Under a pool cleaner's foot flange we need a removable piece with two jobs: keep the valve's hammer from falling out, and shift the incoming water off the chamber's middle so the hammer starts.

From the foot's centre on the floor, x forward: the flange's underside is at z = 20 mm. Its inlet runs from x = -30 to 32.4 and is 37 wide. Blind pilot holes of 2.3 mm sit at x = 36, y = ±11. The chamber's middle is at x = 8.5 just above the flange. The hammer rocks about a crosswise axis at x = 80.1, z = 107.8, reaches 77 mm from it and may swell by 1 mm; it weighs 50 g. The foot's bore around your part is 84.6 mm across, and the owner works through it with a screwdriver. Dirt of 15 mm must pass. Chlorinated water, 30,000 a year.

Two tapping screws into the pilot holes make it removable, so the plate has 3.4 mm clearance holes. It is moulded in ASA, 2.5 mm thick, and trimmed to a radius of 41 mm to come out through the bore.

The plate is a U. Its closed end covers the inlet beyond x = 27, which moves the opening's middle to x = -1.5, 10 mm off the chamber's. Between the arms 28.4 mm stays open for dirt.

A bar across the inlet would hold the hammer but catch leaves. I use two horns instead, one along each side of the inlet, 3.8 mm thick at the root and about 37 mm high. They fit inside the inlet with 0.15 mm a side. Their tops follow an arc of 78.2 mm about the hammer's axis, so the hammer has 1.2 mm all along its swing: it can rock and swell, but not drop out.

CAD program (CadQuery, mm):

```python
"""Baffle plate. Keeps the hammer in, and sets the inlet off the chamber's middle so that the hammer starts."""

import math

import cadquery as cq

TILT = 50
AXIS_Z = 17
BODY = cq.Location((0, 0, AXIS_Z), (0, 1, 0), 90 - TILT)
PLAY = 0.15  # a side, between mouldings that slide into each other
VALVE_U, PIVOT_S = 3, 121
HAMMER_REACH = 77
DIVIDER_DRAFT = 0.5
FLANGE_Z = 20
INLET_REAR = 32.4
INLET_HALF = 18.5
SCREW_X = 36
SCREW_Y = 11
SCREW_D = 2.9
SCREWS = [(SCREW_X, SCREW_Y), (SCREW_X, -SCREW_Y)]
BAFFLE_R, BAFFLE_Z, BAFFLE_FRONT, BAFFLE_EDGE, BAFFLE_HALF = 41, 17.5, 8, 27, 22
KEEPER, KEEPER_TOP_X, KEEPER_PLAY = 3.8, 22, 1.2  # two horns of the baffle plate under the hammer's end
VALVE_X, _, VALVE_Z = (BODY * cq.Location((VALVE_U, 0, PIVOT_S))).toTuple()[0]


def keeper():
    """A horn beside the inlet; its top follows the hammer's end, so that the hammer can rock but not drop out."""
    rear, half, height = INLET_REAR - 1, INLET_HALF - PLAY, 45
    inset = height * math.tan(math.radians(DIVIDER_DRAFT))
    hammer = (
        cq.Workplane("XZ")
        .center(VALVE_X, VALVE_Z)
        .circle(HAMMER_REACH + KEEPER_PLAY)
        .extrude(2 * half + 1, both=True)
    )
    drafted = (
        cq.Workplane("YZ")
        .polyline([
            (half - KEEPER, FLANGE_Z),
            (half, FLANGE_Z),
            (half - inset, FLANGE_Z + height),
            (half - KEEPER + inset, FLANGE_Z + height),
        ])
        .close()
        .extrude(BAFFLE_R)
    )
    return (
        cq.Workplane("XZ")
        .polyline([(BAFFLE_FRONT, FLANGE_Z), (rear, FLANGE_Z), (rear - 0.5, 60), (KEEPER_TOP_X, 60)])
        .close()
        .extrude(2 * half, both=True)
        .cut(hammer)
        .intersect(drafted)
    )


thickness = FLANGE_Z - BAFFLE_Z
outline = (
    cq.Workplane("XY", origin=(BAFFLE_FRONT - 1, 0, BAFFLE_Z))
    .box(2 * BAFFLE_R, 2 * BAFFLE_HALF, thickness, centered=(False, True, False))
    .edges("|Z")
    .fillet(2)
)
inlet = (
    cq.Workplane("XY", origin=(0, 0, BAFFLE_Z))
    .box(2 * BAFFLE_EDGE, 2 * (INLET_HALF - KEEPER - 0.5), thickness, centered=(True, True, False))
    .edges("|Z")
    .fillet(5)
)

result = (
    cq.Workplane("XY", origin=(0, 0, BAFFLE_Z))
    .circle(BAFFLE_R)
    .extrude(thickness)
    .intersect(outline)
    .cut(inlet)
    .faces(">Z")
    .workplane(origin=(0, 0, FLANGE_Z))
    .pushPoints(SCREWS)
    .hole(SCREW_D + 0.5)
    .union(keeper())
    .union(keeper().mirror("XZ"))
)
```
